This part is the moving half of a folding drone arm's hinge, on the machine's left side. Datum: the hinge axis (z), midway between the frame's ears; x points along the open arm.

- Ears: inner faces at z = ±24.4. An 8 mm shoulder screw with M6 thread enters through each, over a 1 mm washer whose inner face lies at z = ±22.3.
- Arm tube: 30 mm outside, its axis through the datum and tipped 5.7 degrees toward -z. It starts 35 mm out and has side holes for M4 at 62 mm.
- Latch: a hook 25 mm wide pulls on a 5 mm pin at x = 20.4, y = 27.2.
- Stops: flat frame ribs 14.5 mm from the axis. With the arm open, the square line from the axis to them lies 144 degrees from x, toward y. Two soft stop screws with 4 mm tips stand about 2.7 mm out of the ribs at z = ±19.1, 22 mm along them from that line, toward the latch's pin. The arm swings 115 degrees from open, and 2 degrees past open to free the hook.
- An 8 mm cable bundle passes from the axis into the tube, through a slit rubber bush for an 18 mm hole. The bush's 20 mm flange lies inside the tube's end.

Full thrust bends the hinge with 55 N m and turns it with 12 N m. Yearly need: 8,000.

The cable wants the hinge axis for itself, so there is no through pin. Two lugs each take a short screw, and the 32 mm gap between them passes the cable and the latch's hook. Near the axis the lugs thicken inward to 8.5 mm for the M6 threads.

An 18 mm hole leads on into the tube's socket. The socket is bored 30.1 mm, for adhesive, and 45 mm deep. Its wall is 2.5 mm at the mouth. Where it thins, 110 N x 446 mm / 1,990 mm³ gives 25 MPa. Two M4 screws from the sides back up the bond, near the tube's neutral axis.

The lugs' own flanks are the stops, cut for 2 degrees past open and for 115 degrees folded, so no extra piece limits the swing. Pockets in the open flank receive the frame's soft stop screws.

Die-cast A380 gives all this in one shape with 1 degree of draft. Only the socket, pads, pin holes and threads are machined.

The part in CadQuery (millimetres):

```python
"""Left knuckle."""

from math import asin, atan2, copysign, cos, degrees, hypot, radians, sin, tan
import cadquery as cq

SIDES = (1, -1)


def polar(r, angle):
    return r * cos(radians(angle)), r * sin(radians(angle))


def slope(angle):
    return tan(radians(angle))


ROTOR_X = 555
ROTOR_Y = 495
HINGE_X, HINGE_Y = 160, 195
LEAN = 9.5              # hinge pins lean forward, so that the arms fold one above the other
FOLD = 115
DRAFT = 1
STOCK = 0.5
ARM = hypot(ROTOR_X - HINGE_X, ROTOR_Y - HINGE_Y)
SWEEP = degrees(atan2((ROTOR_Y - HINGE_Y) * cos(radians(LEAN)), ROTOR_X - HINGE_X))    # open arm, about the pin
RISE = degrees(asin((ROTOR_Y - HINGE_Y) / ARM * sin(radians(LEAN))))                   # arm against the hinge's plane
RIB_END = 30
CABLE_HOLE = 18
CATCH_R = 34
PIN_SEAT = 4.97
OVERTRAVEL = 2
STOP_Y = 22
STOP_POCKET = 2.4
TUBE_FROM = 35
LUG_R, LUG_IN, LUG_OUT, LUG_PAD = 14.4, 16.2, 22, 22.3
SOCKET_END, SOCKET_BORE, TUBE_SCREW_AT, TUBE_SCREW_SEAT = 80, 30.1, 62, 20.5


def outline(work, corners, inset=0):
    """A closed wire through corners (x, y) or (x, y, radius), moved inward by inset."""
    points = [cq.Vector(c[0], c[1]) for c in corners]
    hand = copysign(1, sum(a.cross(b).z for a, b in zip(points, points[1:] + points[:1])))
    bends = []
    for i, (corner, p) in enumerate(zip(corners, points)):
        a, b = (p - points[i - 1]).normalized(), (points[(i + 1) % len(points)] - p).normalized()
        turn = atan2(a.cross(b).z, a.dot(b))
        p = p + cq.Vector(-a.y - b.y, a.x + b.x) * (hand * inset / (1 + a.dot(b)))
        radius = max(corner[2] - inset * hand * copysign(1, turn), 0.2) if corner[2:] else 0
        reach = radius * tan(abs(turn) / 2)
        bends.append((p - a * reach, p + b * reach))
    work = work.moveTo(bends[-1][1].x, bends[-1][1].y)
    for start, end in bends:
        work = work.lineTo(start.x, start.y)
        if (end - start).Length > 1e-6:
            work = work.tangentArcPoint((end.x, end.y), relative=False)
    return work.close()


def parted(corners, levels):
    """A ruled loft along y that widens by DRAFT away from a parting at y = 0."""
    return cq.Solid.makeLoft(
        [outline(cq.Workplane("XZ", origin=(0, y, 0)), corners, -abs(y) * slope(DRAFT)).val() for y in levels], True)


CATCH_AT = polar(CATCH_R, 90 - SWEEP)


def flank(angle, along, depth=0):
    c, s = polar(1, angle)
    return (LUG_R - depth) * c - along * s, (LUG_R - depth) * s + along * c


pushed, opened, folded = (180 + DRAFT - SWEEP + angle for angle in (-OVERTRAVEL, 0, FOLD))
plan = [(33.4, -19, 3), (34, 0), (33.4, 19, 3), (23.6, 34.4, 6), (*flank(pushed, -RIB_END - 2), 1), flank(pushed, -STOP_Y - 6.5),
        flank(opened, -STOP_Y - 2.5, STOP_POCKET), (*flank(opened, 3.5 - STOP_Y, STOP_POCKET), 1), flank(pushed, 7 - STOP_Y),
        (*flank(pushed, LUG_R * slope((FOLD + OVERTRAVEL) / 2)), LUG_R + 0.8), (*flank(folded, 30), 3)]
gap = [(-40, LUG_IN), (-4.5, LUG_IN, 0.6), (-4.5, 13.8, 1.6), (4.5, 13.8, 1.6), (4.5, LUG_IN, 0.6), (28, LUG_IN, 0.8)]

# the lugs, drafted both ways from y = 0
edge = LUG_OUT - 45 * slope(DRAFT)
body = outline(cq.Workplane("XY", origin=(0, 0, -LUG_OUT - 1)), plan).extrude(2 * LUG_OUT + 2)
body = body.intersect(
    cq.Workplane("YZ")
    .polyline([(-45, -edge), (0, -LUG_OUT), (45, -edge), (45, edge), (0, LUG_OUT), (-45, edge)])
    .close()
    .extrude(50, both=True)
)
body = body.cut(parted([*gap, *[(c[0], -c[1], *c[2:]) for c in reversed(gap)]], (-45, 0, 45)))    # the cable crosses here
for s in SIDES:
    body = body.cut(parted([(12, -LUG_IN), (45, -LUG_IN), (45, LUG_IN), (12, LUG_IN)], (s * 19.2, s * 45)))

# the tube's socket, drawn as (radius, distance along the tube)
x, z = polar(1, -RISE)
along = cq.Vector(x, 0, z)
socket = cq.Workplane(cq.Plane(origin=(0, 0, 0), xDir=(0, 1, 0), normal=(z, 0, -x)))
body = body.union(
    outline(socket, [(0, 30), (18.6, 30), (18.6, 42), (17.6, 50), (17.6, SOCKET_END - 0.2, 1), (14, SOCKET_END), (0, SOCKET_END)])
    .revolve(360, (0, 0, 0), (0, 1, 0))
)

# pads for the hinge pins and seats for the tube's screws
lean_x, lean_y = polar(sin(radians(LEAN)), 90 - SWEEP)
level = cq.Vector(lean_x, lean_y, cos(radians(LEAN))).cross(along)
pad_r = 7 - 0.2 * (LUG_PAD - 21) / (LUG_PAD + STOCK - 21)
for s in SIDES:
    body = body.union(cq.Workplane(obj=cq.Solid.makeCone(7, pad_r, LUG_PAD - 21, cq.Vector(0, 0, s * 21), cq.Vector(0, 0, s))))
    foot = along * TUBE_SCREW_AT + level * (s * (TUBE_SCREW_SEAT - 5))
    body = body.union(cq.Workplane(obj=cq.Solid.makeCone(11.5 / 2, 11.5 / 2 - 5 * slope(15), 5, foot, level * s)))

# the tube's bore and the cable hole behind it
cable_r = CABLE_HOLE / 2 + 0.1
body = body.cut(
    socket
    .polyline([(0, 25), (cable_r - 11 * slope(DRAFT), 25), (cable_r - (TUBE_FROM + 1 - TUBE_FROM) * slope(DRAFT), TUBE_FROM),
               (SOCKET_BORE / 2, TUBE_FROM), (SOCKET_BORE / 2, SOCKET_END + 1), (0, SOCKET_END + 1)])
    .close()
    .revolve(360, (0, 0, 0), (0, 1, 0))
)

body = body.cut(cq.Workplane("XY").circle(6 / 2).extrude(30, both=True))    # M6 for both hinge pins
body = body.cut(cq.Workplane("XY").center(*CATCH_AT).circle(PIN_SEAT / 2).extrude(30, both=True))
body = body.cut(    # M4 for the tube's screws
    cq.Workplane(cq.Plane(origin=along * TUBE_SCREW_AT, xDir=along, normal=level))
    .circle(4 / 2)
    .extrude(TUBE_SCREW_SEAT + 1, both=True)
)

result = body
```
